Push rods carry the servos' movement to a helicopter's rotor controls and throttle. In each, two bought rod ends with M6 male threads must stand 95 mm apart, ball centre to ball centre. This part is the piece between them. Measured from its ball, a rod end's lock nut ends at 20 mm and its thread at 34 mm. Length must be adjustable at assembly, to match the blades. A stalled servo pushes or pulls its rod with 800 N. Three servos move the swashplate at 60 mm from the mast's axis, and two rods at 45 mm carry its force on to the blades; with all three servos stalled, one of these two can get 1,470 N. In flight the load changes with every turn of the rotor, 1,000 times a minute. One aircraft has six; 360 are needed a year.

With 20 mm taken up at each end, 95 - 40 leaves a rod 55 mm long. It is turned from 7075 bar, which stands alternating load well for its weight, and is anodised.

A diameter of 9 mm leaves 1.5 mm of wall round an M6 thread. The hardest load falls on a blade's rod midway between two servos: these give it 667 N each, and the third, working the other way, adds 133 N, together 1,470 N. That section, 35 mm², carries it with 42 MPa, and a servo's own 800 N with 23 MPa, low enough for a load that reverses every turn. So short a rod is in no danger of buckling.

Each end is tapped 16 mm deep. The rod end's thread enters 14 mm, more than twice its diameter, and the rest is room to screw it in further. Turning a rod end by half a turn changes the length by 0.5 mm, and the lock nut then holds it. About 17 mm in the middle stays solid. Both ends are alike, so the rod can't be fitted the wrong way round.

The part in CadQuery (millimetres):

```python
"""Link. It stands on z = 0, which lies 20 from the ball of the rod end below."""

import cadquery as cq

PITCH = {3: 0.5, 4: 0.7, 5: 0.8, 6: 1, 8: 1.25, 10: 1.5, 12: 1.75}


def tapped(body, length, m, depth):
    """Blind threads, each with its tap drill two pitches deeper."""
    core, deep = round(m - PITCH[m] + 0.01, 1), depth + 2 * PITCH[m]
    hole = (
        cq.Workplane("XZ")
        .polyline([(0, 0), (m / 2, 0), (m / 2, depth), (core / 2, depth), (core / 2, deep), (0, deep + 0.18 * core)])
        .close()
        .revolve(360, (0, 0), (0, 1))
    )
    return body.cut(hole).cut(hole.mirror("XY", (0, 0, length / 2)))


def post(d, length, m, depth, edge=0.5):
    """A round spacer, tapped at both ends."""
    body = cq.Workplane("XY").circle(d / 2).extrude(length).faces("<Z or >Z").edges().chamfer(edge)
    return tapped(body, length, m, depth)


LINK = 95
LINK_ROD = (9, LINK - 40, 6, 16)

result = post(*LINK_ROD)
```
